To let a padlock secure the payment door of an arcade console, something fixed to the console must stand out through a slot in that door. With x from the console's middle and depth forward from the back of its 1.5 mm stainless front sheet, the door opening's left edge is at x −118 and the console's side wall at −140.5; the 2 mm door shuts with its back level with the sheet's, and its slot, 10 mm wide and 36 mm high, centres on x −101, and the padlock's 8 mm straight shackle runs sideways 19.5 mm forward, in a body whose notch is 14 mm wide. A thief may pull the padlock with 500 N, the machine stands indoors in public, and we build 200 a year.

The piece must be welded to a stainless sheet and resist prying, so I make it from 3 mm 304, laser-cut and bent once into an angle.

Its foot is 38 mm long and lies behind the front sheet. It overlaps the sheet by 19.5 mm beside the opening, enough for welds. An outward pull presses it against the sheet's edge and leaves the welds at its far end 500 x 17 / 19.5 = 436 N. The flat of the tongue has 3.5 mm each side in the door's slot, but the bend's 3 mm inside radius starts level with the door's back and leaves 0.5 mm there on the foot's side, so the piece is set by the slot before it is welded.

The part is 32 mm high, 2 mm clear of the slot at each end. At 500 N the foot bends where the sheet ends, 17 mm from the tongue: 500 x 17 / (32 x 3² / 6) = 177 MPa, under 304's usual 205 MPa yield. A 2 mm sheet would see 398 MPa and bend. A sideways pull is harder on the foot, as the hole lies 21 mm from the middle of its thickness: 500 x 21 / (32 x 3² / 6) = 219 MPa, and 5 MPa of direct stress on top. That is over the yield, so the foot's skin gives and may keep a slight set. It does not fold, which would take 205 x 32 x 3² / 4 = 14,760 N mm against the pull's 10,500. The welds take 500 N along the sheet and, with the shackle 19.5 mm in front of it, 500 x 19.5 / 19.5 = 500 N off it: at the foot's far end if the pull is to the left, at the sheet's edge if it is to the right. So the foot's top and bottom edges are welded at both ends of the overlap.

The tongue reaches 35.5 mm from the foot's back, with a 10 mm hole 22.5 mm out for the 8 mm shackle. That leaves 8 mm of metal at the tip, whose corners have a 4 mm radius.

CAD program (build123d, mm):

```python
"""Payment staple. The origin is at the foot's back, 3 mm behind the back of the front sheet, on the tongue's right face (x -99.5 from the console's middle) and at half height; -y points forward."""

from functools import cache
from build123d import *

CONSOLE_PROUD = 140
CONSOLE_T = 1.5
HASP_T, HASP_HOLE = 3, 10
STAPLE_Y = -158
STAPLE_HEIGHT = 32
RIGHT = (1, 0, 0)
BACK = (0, 1, 0)
CUT = Mode.SUBTRACT
HANGING = (Align.CENTER, Align.CENTER, Align.MAX)


def facing(x, y, z, way, x_dir=None):
    """A place whose z axis points that way."""
    return Plane((x, y, z), x_dir or (BACK if way[0] else RIGHT), way).location


def drill(spots, d, depth):
    """Holes that enter at each place and run against its z axis."""
    with Locations(*spots):
        Cylinder(d / 2, depth, align=HANGING, mode=CUT)


def bent(points, t, r=None):
    """Section of a sheet folded along the points, with the metal on their left and an inside radius r (t if left out)."""
    near = [Vector(p) for p in points]
    ways = [(b - a).normalized() for a, b in zip(near, near[1:])]
    lefts = [Vector(-w.Y, w.X) for w in ways]
    far = [p + (m + n) * (t / (1 + m.dot(n))) for p, m, n in zip(near, [lefts[0], *lefts], [*lefts, lefts[-1]])]
    with BuildSketch() as section:
        Polygon(*near, *far[::-1], align=None)
        for p, q, a, b in zip(near[1:], far[1:], ways, ways[1:]):
            outer, inner = (p, q) if a.cross(b).Z > 0 else (q, p)
            fillet(section.vertices().sort_by_distance(inner)[0], r or t)
            fillet(section.vertices().sort_by_distance(outer)[0], (r or t) + t)
    return section.sketch


def hasp(foot, reach, height, hole_at, hand=1):
    """An angle: its foot lies on y = 0 toward hand * x, and its tongue stands out toward -y with the padlock's hole."""
    line = [(foot, 0), (0, 0), (0, -reach)] if hand > 0 else [(0, -reach), (0, 0), (-foot, 0)]
    with BuildPart() as part:
        extrude(bent(line, HASP_T), height / 2, both=True)
        fillet(part.edges().filter_by(Axis.X).group_by(Axis.Y)[0], 4)
        drill([facing(HASP_T, -hole_at, 0, RIGHT)], HASP_HOLE, 2 * HASP_T)
    return part.part


STAPLE_BACK = CONSOLE_T + HASP_T - CONSOLE_PROUD


@cache
def make_payment_staple():
    return hasp(38, STAPLE_BACK - STAPLE_Y + 13, STAPLE_HEIGHT, STAPLE_BACK - STAPLE_Y, -1)


result = make_payment_staple()
```
